- The moving plate of a holding brake: springs press it on a friction disc, a magnet pulls it off. Stroke 0.2 mm.
- Datum: its face toward the magnet, on the shaft axis; angles from the horizontal.
- Magnet: an inner pole from 42 to 59 across and an outer one from 74 to 96.
- Twelve springs, 7.5 across, push with 922 N in all, on an 84 circle at 15° and every 30° from there.
- Three fixed steel posts, 7 h8, on an 84 circle at 30°, 150° and 270°, guide it and take about 10 N m from it.
- Friction disc on the other side, 76 across.
- This part's thickness comes off the magnet's air gap, which may vary by only 0.02 on its account.
- A bearing 40 across must pass through; the housing's bore is 112.

This plate closes the magnet's circuit and is a friction face as well, so it is soft S235, laser-cut and ground on both sides. Grinding also holds the thickness within 0.02, which the air gap needs.

It covers both poles exactly, from 42 to 96 across, and the bore lets the bearing pass. At 6 thick it offers 2π x 29.5 x 6 = 1,110 mm² of iron where the flux crosses from the inner pole to the outer.

Three holes ride on the posts. They are reamed to 7.15, which is loose enough to slide 0.2 without jamming. The 0.15 of play at radius 42 lets the plate turn by only 0.2°. The holes lie midway between springs, so every spring presses on solid plate. About 2.4 of steel remains outside each hole.

The model, in FreeCAD:

```python
"""Brake armature."""

import math
import FreeCAD as App
import Part
from FreeCAD import Vector

BRAKE_D = 96
BRAKE_BORE = 42
BRAKE_PCD = 84
BRAKE_TURN = 30
ARMATURE_T = 6
POST_D = 7
POST_PLAY = 0.15


def polar(radius, angle):
    return radius * math.cos(math.radians(angle)), radius * math.sin(math.radians(angle))


def circle_of(diameter, count, start=0):
    return [polar(diameter / 2, start + 360 * k / count) for k in range(count)]


BRAKE_POINTS = circle_of(BRAKE_PCD, 3, BRAKE_TURN)


def tube(outside, bore, length):
    return Part.makeCylinder(outside / 2, length).cut(Part.makeCylinder(bore / 2, length))


armature = tube(BRAKE_D, BRAKE_BORE, ARMATURE_T)
for x, y in BRAKE_POINTS:  # reamed: the posts guide it here and take its torque
    armature = armature.cut(Part.makeCylinder((POST_D + POST_PLAY) / 2, ARMATURE_T, Vector(x, y, 0)))

result = armature
Part.show(result)
```
